In a chest, one kind of sliding link holds both the lid and the drop front, each with a pair. It turns on a rivet at one end and slides on a fixed stud.

- Rivet: shoulder 5 mm in diameter and 2.3 mm long, on a bracket whose base lies 9.5 mm from the rivet's axis. The link turns past that base.
- Stud: 6 mm in diameter. Nylon washers 12 mm wide press on both faces of the link with 72 N and brake it.
- Distance from rivet to stud: 74 mm with the lid shut, 116 mm with the front shut. Both must stop at 168.3 mm when open.
- Pull at that stop: up to 390 N on one link.
- Indoors, in sight when the lid is up, beside polished brass.
- 800 a year.

A flat bar with a slot does both jobs: it slides, and the slot's end is the stop. It is laser-cut from 2 mm brass C260 sheet, tumbled and polished, so the washers run on smooth faces without sharp edges.

The bar is 17 mm wide with round ends. Its half width of 8.5 mm clears the bracket's base by 1 mm as it turns. The pivot hole is 5.3 mm, for free movement on the shoulder.

The slot is 6.3 mm wide, 0.3 mm over the stud. The centre of its outer end lies 168.1 mm from the pivot; with half the play added, the stud stops at 168.3. The inner end is at 37 mm, well short of 74, so a shutting lid never meets it.

Beside the slot 5.35 mm is left on each side, 21 mm² in all, and 390 N makes 18 MPa there. Past its end there is a web of 7.3 mm. The whole bar is 187 mm long.

The part in CadQuery (millimetres):

```python
"""Stay bar."""

import cadquery as cq

D = 265
H = 310
LIP = 6
HINGE_OUT = 2.5  # pin outside the wall
LID_PIN_Z = H + LIP
LID_H = 50
LID_GAP = 0.5  # at the hinges, so that the lid lands on its front corners
TOP_T = 15
LID_STOP = 100  # where the slots end
CAST_T = 3
STAY_W = 17
STAY_T = 2
SLOT_W = 6.3
SLOT_FROM = 37
BRACKET_DROP = 13.5
BRACKET_Y = 75  # from the middle of the chest, lid shut
SHOULDER_D, SHOULDER_PLAY = 5, 0.3  # the pivot rivet's shoulder keeps the bar free
GUIDE_Y = 15
GUIDE_Z = 289
STUD_D = 6


def turned(y, z, angle):
    """Turns about a line along x."""
    return (
        cq.Location((0, y, z))
        * cq.Location((0, 0, 0), (1, 0, 0), angle)
        * cq.Location((0, -y, -z))
    )


def position(loc):
    return cq.Vector(*loc.toTuple()[0])


CASE = cq.Location((0, 0, CAST_T))
LID_PIN = (D / 2 + HINGE_OUT, LID_PIN_Z)


def lid_at(angle):
    return CASE * turned(*LID_PIN, -angle) * cq.Location((0, 0, H + LID_GAP))


LID_PIVOT = position(
    lid_at(LID_STOP) * cq.Location((0, BRACKET_Y, LID_H - TOP_T - BRACKET_DROP))
)
STAY_REACH = (LID_PIVOT - position(CASE * cq.Location((0, GUIDE_Y, GUIDE_Z)))).Length
SLOT_TO = round(STAY_REACH - (SLOT_W - STUD_D) / 2, 1)

bar = (
    cq.Workplane("XY")
    .moveTo((SLOT_TO + STAY_T) / 2, 0)
    .slot2D(SLOT_TO + STAY_T + STAY_W, STAY_W)
    .moveTo((SLOT_FROM + SLOT_TO) / 2, 0)
    .slot2D(SLOT_TO - SLOT_FROM + SLOT_W, SLOT_W)
    .moveTo(0, 0)
    .circle((SHOULDER_D + SHOULDER_PLAY) / 2)
    .extrude(STAY_T / 2, both=True)
)

result = bar
```
